This piece stiffens the floor of a warehouse robot between two lengthwise ribs, whose inner faces are 231 mm apart and which stand 22 mm high on a 5 mm steel floor plate. At the rear position it carries a bending moment of up to 330 N m across from the wheel supports outside the ribs; at the front position, lever ends swing down to 19 mm above the plate. A small cable bracket of 2 mm sheet is held on top by one M4 screw, 30 mm to the left of the middle, and 3,000 pieces are needed a year.

The moment and the 19 mm of height settle the section. I take S355 flat bar, 30 by 15 mm, sawn to 231 mm so that it fills the bay and can be welded to both ribs and the plate. At the front, 4 mm stays free under the levers.

Together with a 30 mm strip of the floor plate the section is 20 mm high. At a tapped hole its stress is about 185 MPa with the full 330 N m, against a yield of 355.

The bracket needs one M4 thread. I tap two, 30 mm either side of the middle, so that the bar cannot be welded in the wrong way round. They are blind, with 9 mm of thread, and leave about 4 mm of metal below the drill.

The part in FreeCAD (millimetres):

```python
"""Cross rib."""

import FreeCAD as App
import Part
from FreeCAD import Vector

SIDES = (1, -1)  # right and left, or front and rear
PITCH = {3: 0.5, 4: 0.7, 5: 0.8, 6: 1, 8: 1.25, 10: 1.5}
RIB_X = 128
LONG_RIB = (25, 760, 22)
RIB = (30, 15)
BAY = 2 * RIB_X - LONG_RIB[0]
STAY_X = -30


def drill(shape, diameter, z0, z1, points=((0, 0),)):
    for x, y in points:
        shape = shape.cut(Part.makeCylinder(diameter / 2, z1 - z0, Vector(x, y, z0)))
    return shape


def tap_blind(shape, size, depth, z, points=((0, 0),)):
    """Tapped holes down into the face at height z, drilled three pitches deeper."""
    shape = drill(shape, size, z - depth, z, points)
    return drill(shape, size - PITCH[size], z - depth - 3 * PITCH[size], z, points)


rib = Part.makeBox(BAY, RIB[0], RIB[1], Vector(-BAY / 2, -RIB[0] / 2, 0))
rib = tap_blind(rib, 4, 9, RIB[1], [(s * STAY_X, 0) for s in SIDES])

result = rib
Part.show(result)
```
